Owners set the cutting height of a robotic mower with this hand control, often with wet fingers or gloves, applying up to 0.5 N m. It turns on a bearing whose top is z = 0 and which also carries its downward load. A 10 mm spindle with a 7.5 mm square rises through it to z = 9 and is tapped M4 for a button-head screw. There is 16.5 mm of height under a closed hatch, and a fixed rubber grommet of 16 mm stands 33 mm from the axis, so anything wider than a 25 mm radius would rub. Some rain and sun reach it when the hatch is open. Volume: 20,000 a year.

Grip and room decide the size. At 48 mm across it passes the grommet by 1 mm, and 0.5 N m takes only 0.5 / 0.024 = 21 N at the rim. It is 14 mm high, 2.5 mm under the hatch. I mould it in ASA, which tolerates sun and needs no finish.

- **Grip:** twelve shallow flutes, about 1.2 mm deep, give wet fingers a hold.
- **Body:** hollow from below, with a 2.5 mm top and a rim 2 to 3.2 mm thick, which keeps sinks slight there. Beside the socket's flats the boss is about 4 mm thick, 1.6 times the top, so a shallow sink ring can show round the screw's recess. I accept it, as neither grip nor fit depends on that face.
- **Centre:** a 15.4 mm boss stands on the bearing and carries the load. Its square socket narrows from 7.8 to 7.6 mm, which frees the mould's core and leaves little play at the spindle's end.
- **Screw:** a 2.5 mm web over the spindle is clamped by the M4 screw, whose head lies in a 9 mm recess below the top.

The part in build123d (millimetres):

```python
"""Height knob."""

import math
from build123d import *

CLEAR_D = 4.4
KNOB_DECK_Z = 216
LEAD_TOP_Z = 226
JOURNAL_D = 10
JOURNAL_SQUARE = 7.5
KNOB_D, KNOB_H, KNOB_Z = 48, 14, KNOB_DECK_Z + 1


def tan(degrees):
    return math.tan(math.radians(degrees))


def both(half):
    """A symmetric outline, from the corners of its half at +y."""
    return [*half, *((x, -y, r) for x, y, r in reversed(half))]


def oblong(x0, x1, half, r=0):
    return both([(x0, half, r), (x1, half, r)])


def outline(corners, grow=0):
    """The face within corners (x, y, radius), larger by grow all round."""
    points = [Vector(x, y) for x, y, _ in corners]
    hand = math.copysign(1, sum(a.cross(b).Z for a, b in zip(points, points[1:] + points[:1])))
    runs = []
    for before, p, after, (*_, r) in zip(points[-1:] + points, points, points[1:] + points[:1], corners):
        u, v = (p - before).normalized(), (after - p).normalized()
        p += (u + v).cross(Vector(0, 0, hand)) * (grow / (1 + u.dot(v)))
        r = r and max(r + grow * math.copysign(1, hand * u.cross(v).Z), 0.2)
        half_turn = math.radians(u.get_angle(v)) / 2
        reach = r * math.tan(half_turn)
        runs.append((p - u * reach, p + (v - u).normalized() * r * (1 / math.cos(half_turn) - 1), p + v * reach) if r else (p,))
    edges = []
    for run, following in zip(runs, runs[1:] + runs[:1]):
        edges += [Edge.make_three_point_arc(*run)] if len(run) > 1 else []
        edges.append(Edge.make_line(run[-1], following[0]))
    return Face(Wire(edges))


def block(corners, z0, z1, grow=0, draft=1):
    """An outline at z0, drawn to z1, toward which it narrows by the draft."""
    face = outline(corners, grow).moved(Pos(0, 0, z0))
    if not draft:
        return Solid.extrude(face, (0, 0, z1 - z0))
    far = outline(corners, grow - abs(z1 - z0) * tan(draft)).moved(Pos(0, 0, z1))
    return Solid.make_loft([face.outer_wire(), far.outer_wire()], ruled=True)


def post(d, z0, z1, draft=0):
    """A boss or hole of diameter d at z0, narrowing toward z1 by the draft."""
    plane, h = Plane((0, 0, z0), x_dir=(1, 0, 0), z_dir=(0, 0, z1 - z0)), abs(z1 - z0)
    return Solid.make_cone(d / 2, d / 2 - h * tan(draft), h, plane) if draft else Solid.make_cylinder(d / 2, h, plane)


def centred(size, r=3):
    return oblong(-size[0] / 2, size[0] / 2, size[1] / 2, r)


CUT = Mode.SUBTRACT
KNOB_SEAT = LEAD_TOP_Z - KNOB_Z

with BuildPart() as knob:
    add(post(KNOB_D, 0, KNOB_H, 2))
    fillet(knob.edges().group_by(Axis.Z)[-1], 2)
    with PolarLocations(KNOB_D / 2 + 4.5, 12, 15):
        add(post(11.5, 0, KNOB_H, -2), mode=CUT)
    add(post(KNOB_D - 6.4, 0, KNOB_H - 2.5, 2) - post(JOURNAL_D + 5.4, 0, KNOB_H, -1), mode=CUT)
    add(block(centred((JOURNAL_SQUARE, JOURNAL_SQUARE), 0.5), 0, KNOB_SEAT, 0.15, 0.6), mode=CUT)
    add(post(9, KNOB_H, KNOB_SEAT + 2.5, 2), mode=CUT)
    add(post(CLEAR_D, 0, KNOB_H), mode=CUT)

result = knob.part
```
